A delivery robot shows messages and turn signals through one dark pane in its nose. Design that pane.

Datum: the middle of the opening in the nose panel.
- The opening is 446 x 93 mm with 15 mm corners. The pane sits behind it, with no fixing in view.
- The panel's inner face is bowed to a radius of 1,243 mm across and about 2,300 mm upright. From 220 mm out on each side it turns back at a radius of 67 mm across, so the ends of the opening lie on that bend.
- An LED display of 256 x 64 mm sits centred behind the pane and must be readable through it, but hidden when off.
- On each side 27 amber light pipes, 5.5 x 6.7 mm, come through to the front face. The lowest, outermost one is 213 mm out and 33 mm down. Pitch is 8.7 mm across and 11.2 mm up. From the bottom the rows have 7, 6, 5, 4, 3 and 2 pipes, each row starting at the outside.
- The lamp housings are bonded to its back.
- Outdoors, -10 to 40 °C, rain, knocks from bags and feet.
- 200 a year.

The pane has to follow a double curve, take knocks in the cold and hide a display. Smoked polycarbonate does all three. At 200 a year I vacuum form it from sheet, 3 mm thick, and rout the outline and holes afterwards.

The outline is the opening plus 9 mm all round, so 464 x 111 mm with 24 mm corners. That lap is the bonding face. The outer face lies 0.2 mm behind the panel's inner face, which leaves room for adhesive on the same curve.

Each light pipe gets its own hole of 6.2 x 7.4 mm with 1.6 mm corners, 0.35 mm of play a side, so the pipes stand free when the parts grow at different rates. Between holes 2.5 mm of sheet remains across and 3.8 mm upright. The holes are not sealed themselves; the lamp housings' bond behind them keeps the water out. The middle stays whole in front of the display.

CAD program (FreeCAD, mm):

```python
"""Display window, drawn in its place on the robot: z is the height above the ground, the nose points to -y, and the middle of the opening lies at x = 0, z = 435."""

import math
import FreeCAD as App
import Part
from FreeCAD import Vector

LENGTH = 710
WIDTH = 560
SIDE_Y, FLANK_R, FLANK_TURN, CORNER_R = 240, 260, 8, 70  # in plan: a flat side, a flank, a corner, then the bowed end
WAIST_Z, LEAN_R = 400, 2300  # the wall is an arc that is widest at the waist
WALL = 3
GLUE = 0.2
LAP = WALL + GLUE  # the window is bonded behind the nose panel
WINDOW_W, WINDOW_H, WINDOW_Z, WINDOW_R, WINDOW_LAP = 446, 93, 435, 15, 9
DOT_X = 213
DOT_Z = 402
DOT_PITCH = (8.7, 11.2)
DOT_SIZE = (6.2, 7.4)
DOT_R = 1.6
DOT_ROWS = (7, 6, 5, 4, 3, 2)

UP = Vector(0, 0, 1)


def sin(a):
    return math.sin(math.radians(a))


def cos(a):
    return math.cos(math.radians(a))


# Plan centres of the nose's arcs
FLANK = Vector(WIDTH / 2 - FLANK_R, -SIDE_Y, 0)
CORNER = FLANK + Vector(cos(FLANK_TURN), -sin(FLANK_TURN), 0) * (FLANK_R - CORNER_R)
SAG = LENGTH / 2 - CORNER_R + CORNER.y
BOW = Vector(0, CORNER.y + (CORNER.x**2 - SAG**2) / (2 * SAG), 0)
BOW_R = LENGTH / 2 + BOW.y
BOW_TURN = math.degrees(math.atan2(CORNER.x, BOW.y - CORNER.y))


def wall_point(radius, z, inset):
    """Point of the wall's face that lies inset behind the skin, at height z; radius is the skin's plan radius at the waist."""
    return Vector(radius - LEAN_R + math.sqrt((LEAN_R - inset) ** 2 - (z - WAIST_Z) ** 2), 0, z)


def skin(centre, radius, start, turn):
    """One wall's thickness of the body, run round a plan arc from the angle start."""
    low, high = WINDOW_Z - WINDOW_H, WINDOW_Z + WINDOW_H
    outer = [wall_point(radius, z, LAP) for z in (low, WINDOW_Z, high)]
    inner = [wall_point(radius, z, LAP + WALL) for z in (high, WINDOW_Z, low)]
    section = Part.Face(Part.Wire([
        Part.Arc(*outer).toShape(),
        Part.makeLine(outer[-1], inner[0]),
        Part.Arc(*inner).toShape(),
        Part.makeLine(inner[-1], outer[0]),
    ]))
    section.rotate(Vector(0, 0, 0), UP, start)
    section.translate(centre)
    return section.revolve(centre, UP, turn)


def rounded_block(x, z, width, height, radius):
    """A rounded rectangle about (x, z), extruded toward the nose."""
    box = Part.makeBox(width, LENGTH, height, Vector(x - width / 2, -LENGTH, z - height / 2))
    return box.makeFillet(radius, [e for e in box.Edges if e.BoundBox.YLength > LENGTH / 2])


def dots(side):
    """The lamp's stepped cluster, as (x, z)."""
    return [(side * (DOT_X - column * DOT_PITCH[0]), DOT_Z + row * DOT_PITCH[1]) for row, count in enumerate(DOT_ROWS) for column in range(count)]


bow = skin(BOW, BOW_R, -90 - BOW_TURN, 2 * BOW_TURN)
corner = skin(CORNER, CORNER_R, -90 + BOW_TURN, 90 - BOW_TURN - FLANK_TURN)
wall = bow.multiFuse([corner, corner.mirror(Vector(0, 0, 0), Vector(1, 0, 0))])

window = wall.common(rounded_block(0, WINDOW_Z, WINDOW_W + 2 * WINDOW_LAP, WINDOW_H + 2 * WINDOW_LAP, WINDOW_R + WINDOW_LAP))

dot = rounded_block(0, 0, *DOT_SIZE, DOT_R)
window = window.cut(Part.makeCompound([dot.translated(Vector(x, 0, z)) for x, z in dots(1) + dots(-1)]))

result = window
Part.show(result)
```
